Design the gear on the innermost of three nested drive shafts in a robot's forearm. It turns the tool, and it also steadies the top of the shafts in the housing.

Zero is the top of the shaft's 6903 bearing. The shaft has a 17 mm seat up to 7 mm, then a spline of module 0.8 with 19 teeth from 18 to 39 mm, where it ends. A 22 × 35 × 7 lip seal, held in the gear below, runs on yours from 1 to 8 mm.

The idler has 46 teeth of module 2, stands 120 mm away and covers 17 to 40 mm. A 6005 bearing (25 mm bore, 12 mm wide) is pressed onto your gear and then slides into the housing's roof, its lower face at 44 mm.

Expect 21 N·m, 52 at peak, in both directions, up to 1,850 rpm, in grease. We build 150 a year.

With the idler 120 mm away the wheel gets 74 teeth of module 2. Peak load on them is 52 / 0.074 = 700 N, little for a 20 mm face, so a plain solid disc is enough.

The rest is a stepped hub. Below, a ground 22 mm track runs in the seal. Its bore is 8 mm deep and a tight fit on the shaft's 17 mm seat for 7 mm, which centres the wheel and leaves a 2.5 mm wall. The broached spline, which carries the torque, runs from there to the top of the teeth.

Above the teeth a 30 mm shoulder ends at 44 mm, under the bearing's inner ring. A 25 mm journal, 12 mm long, fills that ring. It is bored to 18 mm, so the broach passes freely.

The piece is 16MnCr5, turned, hobbed, broached and case-hardened for the teeth and the seal's lip. The seats and the track are ground last.

The part in CadQuery (millimetres):

```python
"""Flange wheel. The brief's zero, the top of the 6903 bearing, is at z = -270 here."""

import math
import cadquery as cq


class Teeth:
    def __init__(self, module, count, backlash):
        self.module = module
        self.count = count
        self.backlash = backlash  # backlash: by so much each tooth is thin


def polar(radius, angle):
    return radius * math.cos(math.radians(angle)), radius * math.sin(math.radians(angle))


def pitch_radius(teeth):
    return teeth.module * teeth.count / 2


def tip(teeth):
    return teeth.module * (teeth.count + 2)


def root(teeth):
    return teeth.module * (teeth.count - 2.5)


def spline_bore(teeth):
    return teeth.module * (teeth.count - 1.6)


def half_tooth(teeth, radius):
    """Half the angle, in radians, that an involute tooth of 20 degrees fills at a radius."""
    pitch = pitch_radius(teeth)

    def involute(r):
        angle = math.acos(min(1, pitch * math.cos(math.radians(20)) / r))
        return math.tan(angle) - angle

    return math.pi / 2 / teeth.count - teeth.backlash / 2 / pitch + involute(pitch) - involute(radius)


def hub_teeth(spline):
    """The spaces of a hub that slides on a spline: as much wider than the pitch as its teeth are thinner."""
    return Teeth(spline.module, spline.count, -spline.backlash)


PRESS = 0.04
FIT = 0.01  # what a seat has on a bearing ring that turns under load, k5; and what a ground pin is under its bores, g5
HUB_FIT = PRESS - FIT  # by so much a wheel's bore is under the size of the bearing beside it
FLANGE_WHEEL_TEETH = Teeth(2, 74, 0.12)
FLANGE_SPLINE = Teeth(0.8, 19, 0.02)
SPLINE_TIP_PLAY = 0.05
CHAMBER_TOP = -226
POD_GEARS = -56
GEAR_WIDTH = 20
FLANGE_GEARS = -195 + POD_GEARS
FLANGE_BEARING = -270
HUB_PILOT = 7  # each wheel is centred on the end of that bearing's seat
EDGE = 0.5


def tooth_spaces(teeth, start, end):
    """The spaces between involute teeth, the first tooth on +x."""
    radii = [
        max(root(teeth) / 2, pitch_radius(teeth) * math.cos(math.radians(20))),
        pitch_radius(teeth) - 0.1 * teeth.module,
        tip(teeth) / 2 + 0.1,
    ]
    flank = [(r, 180 / teeth.count - math.degrees(half_tooth(teeth, r))) for r in radii]
    low, middle, high = [polar(r, -a) for r, a in flank]
    upper_low, upper_middle, upper_high = [polar(r, a) for r, a in flank]

    gap = (
        cq.Workplane("XY", origin=(0, 0, start))
        .moveTo(*low)
        .threePointArc(middle, high)
        .lineTo(radii[-1] + 1, 0)
        .lineTo(*upper_high)
        .threePointArc(upper_middle, upper_low)
    )
    if radii[0] > root(teeth) / 2:
        gap = gap.lineTo(*polar(root(teeth) / 2, flank[0][1])).lineTo(*polar(root(teeth) / 2, -flank[0][1]))
    space = gap.close().extrude(end - start).val()
    return cq.Workplane("XY").polarArray(0, 180 / teeth.count, 360, teeth.count).eachpoint(space)


gear_top = FLANGE_GEARS + GEAR_WIDTH
hub_top = CHAMBER_TOP + 12
pilot_end = FLANGE_BEARING + HUB_PILOT + 1
tip_radius = tip(FLANGE_WHEEL_TEETH) / 2
seat_radius = (25 + FIT) / 2
pilot_radius = (17 - HUB_FIT) / 2
bore_radius = spline_bore(FLANGE_SPLINE) / 2

# The half section of the turned piece, with its square outer corners chamfered: (radius, z)
section = [
    (pilot_radius + EDGE, FLANGE_BEARING),
    (11 - EDGE, FLANGE_BEARING),
    (11, FLANGE_BEARING + EDGE),
    (11, FLANGE_GEARS - 6),
    (15 - EDGE, FLANGE_GEARS - 6),
    (15, FLANGE_GEARS - 6 + EDGE),
    (15, FLANGE_GEARS),
    (tip_radius - EDGE, FLANGE_GEARS),
    (tip_radius, FLANGE_GEARS + EDGE),
    (tip_radius, gear_top - EDGE),
    (tip_radius - EDGE, gear_top),
    (15, gear_top),
    (15, CHAMBER_TOP - EDGE),
    (15 - EDGE, CHAMBER_TOP),
    (seat_radius, CHAMBER_TOP),
    (seat_radius, hub_top - EDGE),
    (seat_radius - EDGE, hub_top),
    (9 + EDGE, hub_top),
    (9, hub_top - EDGE),
    (9, gear_top),
    (bore_radius + EDGE, gear_top),
    (bore_radius, gear_top - EDGE),
    (bore_radius, pilot_end + EDGE),
    (bore_radius + EDGE, pilot_end),
    (pilot_radius, pilot_end),
    (pilot_radius, FLANGE_BEARING + EDGE),
]

gear = cq.Workplane("XZ").polyline(section).close().revolve(360, (0, 0), (0, 1))
gear = gear.cut(tooth_spaces(FLANGE_WHEEL_TEETH, FLANGE_GEARS, gear_top))

broach = (
    cq.Workplane("XY", origin=(0, 0, pilot_end))
    .circle(tip(FLANGE_SPLINE) / 2 + SPLINE_TIP_PLAY)
    .extrude(gear_top - pilot_end)
    .cut(tooth_spaces(hub_teeth(FLANGE_SPLINE), pilot_end, gear_top))
)

result = gear.cut(broach)
```
